A high-voltage box of about 20 kg slides from the front into a 19 inch bay in our battery cabinet. It needs a support along each side, left and right from one part: 1,000 a year.

Datum is the bay's middle, its mouth and its floor. The bay's steel walls stand 222 mm either side. The box is 440 mm wide and 480 mm deep, starts at the mouth, and its underside is 48 mm above the floor. Screw heads stick out 8 mm below it, up to 177 mm from the middle, and must pass as it slides. Screws at the mouth hold the box once it is in.

An air baffle closes the bay 651 mm behind the mouth. On the floor lies a filter mat, 10 mm high and 205 mm to either side, which is pulled out forward.

The bay is dry but sees -20 to +40 °C.

Each side carries only 100 N, so a plain rolled angle is enough: 30 x 30 x 3 mm S235, sawn to 640 mm. It has no holes and equal ends, so turning it round makes the other hand. It is welded to the wall and coated with the frame.

One leg lies on the wall and points down; the other forms a flat ledge 48 mm above the floor. With 2 mm of play beside the box, it reaches 28 mm under the box. The ledge ends 192 mm from the middle, about 15 mm clear of the screw heads.

Should the box bear only on the ledge's edge, over 50 mm of length, the leg sees 100 x 27 x 6 / (50 x 3²) = 36 MPa.

The hanging leg ends 18 mm above the floor and 14 mm outside the mat, which still pulls out. From 10 mm behind the mouth the angle runs back to 1 mm before the baffle.

The model, in CadQuery:

```python
"""Bay slide, drawn as the left one.

x = 0 is the wall's face, 222 mm left of the bay's middle; y = 0 is the middle of the length, 330 mm behind the mouth;
z = 0 is the ledge's top, 48 mm above the floor.
"""

import cadquery as cq

SLIDE = (30, 3)
SLIDE_L = 640

leg, t = SLIDE
result = (
    cq.Workplane("XZ")
    .polyline([(0, 0), (0, -leg), (t, -leg), (t, -t), (leg, -t), (leg, 0)])
    .close()
    .extrude(SLIDE_L / 2, both=True)
)
```
